This part joins the shaft, magnet ring and propeller of an outer-rotor motor that runs at up to 19,400 rpm and 0.18 N·m. Heights are from the motor's foot. The shaft has a 5.03 mm seat from 19.5 to 23 mm, above a 7.5 mm collar. The steel ring has a 28.4 mm bore, is 31 mm outside, and ends at 18 mm. Fourteen magnets, 4.7 mm wide, are to be spaced evenly inside the ring with their tops at 16.4 mm. The fixed stator core inside the magnets is 25 mm across and reaches 16 mm high. The windings below reach 18.3 mm high and need cooling air. The propeller's hub, 13.5 mm across, seats at 23 mm. It must run true, and 800 are needed a year.

At this speed everything must share one axis, so I turn the cap from 7075-T6 bar and mill only the openings.

The bore is 5 mm for a 5.03 mm shaft, a press fit backed by the collar. A spigot of 28.45 mm presses into the ring's 28.4 mm bore over 3 mm of height. Its lower end is notched fourteen times, 4.8 mm wide, up to 16.4 mm. The fingers left between the notches space the magnets, so gluing needs no jig for that.

The roof starts at 19.5 mm, 1.2 mm clear of the windings. Six windows between radii of 7.5 and 13 mm let air through and leave spokes 2.6 mm wide. The torque loads each with only 0.18 / 0.0075 / 6 = 4 N.

A 12 mm boss stands 1 mm above the roof, so the propeller seats there and not on the rim. The outer edge is bevelled.

The model, in CadQuery:

```python
"""Bell cap."""

import math

import cadquery as cq

POLES = 14
MAGNET_W = 4.7
BELL_D = 31
RING_TOP = 18
RING_T = 1.3  # carries the magnets' flux below the steel's knee
RING_BORE = BELL_D - 2 * RING_T
SPIGOT_Z, SKIRT_BORE, ROOF_Z, SPIGOT_PRESS = 15, 26.4, 19.5, 0.05
MAGNET_TOP, MAGNET_NOTCH_W = 16.4, MAGNET_W + 0.1  # the spigot ends in fingers that space the magnets
CAP_RIM_Z, CAP_TOP_D, CAP_TOP_Z, BOSS_D, PROP_Z = 18.8, 25, 22, 12, 23
CAP_WINDOWS, CAP_SPOKE_W, CAP_WINDOW_R, CAP_CORNER_R = 6, 2.6, (7.5, 13), 1.3
SHAFT_D = 5
LEAD_IN = 0.3


def polar(radius, angle):
    return radius * math.cos(math.radians(angle)), radius * math.sin(math.radians(angle))


def window(inner, outer, start, end, spoke, corner):
    """The opening between two radii and two spokes."""
    middle = (start + end) / 2
    inset_in = math.degrees(math.asin(spoke / 2 / inner))
    inset_out = math.degrees(math.asin(spoke / 2 / outer))
    return (
        cq.Workplane("XY")
        .moveTo(*polar(inner, start + inset_in))
        .lineTo(*polar(outer, start + inset_out))
        .threePointArc(polar(outer, middle), polar(outer, end - inset_out))
        .lineTo(*polar(inner, end - inset_in))
        .threePointArc(polar(inner, middle), polar(inner, start + inset_in))
        .close()
        .extrude(PROP_Z)
        .edges("|Z")
        .fillet(corner)
    )


def cap_window():
    return window(*CAP_WINDOW_R, -180 / CAP_WINDOWS, 180 / CAP_WINDOWS, CAP_SPOKE_W, CAP_CORNER_R)


spigot, c = (RING_BORE + SPIGOT_PRESS) / 2, LEAD_IN
cap = (
    cq.Workplane("XZ")
    .polyline([
        (SHAFT_D / 2 + c, ROOF_Z), (SKIRT_BORE / 2, ROOF_Z), (SKIRT_BORE / 2, SPIGOT_Z), (spigot - c, SPIGOT_Z), (spigot, SPIGOT_Z + c), (spigot, RING_TOP), (BELL_D / 2, RING_TOP),
        (BELL_D / 2, CAP_RIM_Z), (CAP_TOP_D / 2, CAP_TOP_Z), (BOSS_D / 2, CAP_TOP_Z), (BOSS_D / 2, PROP_Z), (SHAFT_D / 2, PROP_Z), (SHAFT_D / 2, ROOF_Z + c)])
    .close()
    .revolve(360, (0, 0, 0), (0, 1, 0))
)

opening = cap_window()
for i in range(CAP_WINDOWS):
    cap = cap.cut(opening.rotate((0, 0, 0), (0, 0, 1), i * 360 / CAP_WINDOWS))

notches = (
    cq.Workplane("XY")
    .polarArray(SKIRT_BORE / 2, 0, 360, POLES)
    .rect(MAGNET_NOTCH_W, MAGNET_NOTCH_W)
    .extrude(MAGNET_TOP)
)

result = cap.cut(notches)
```
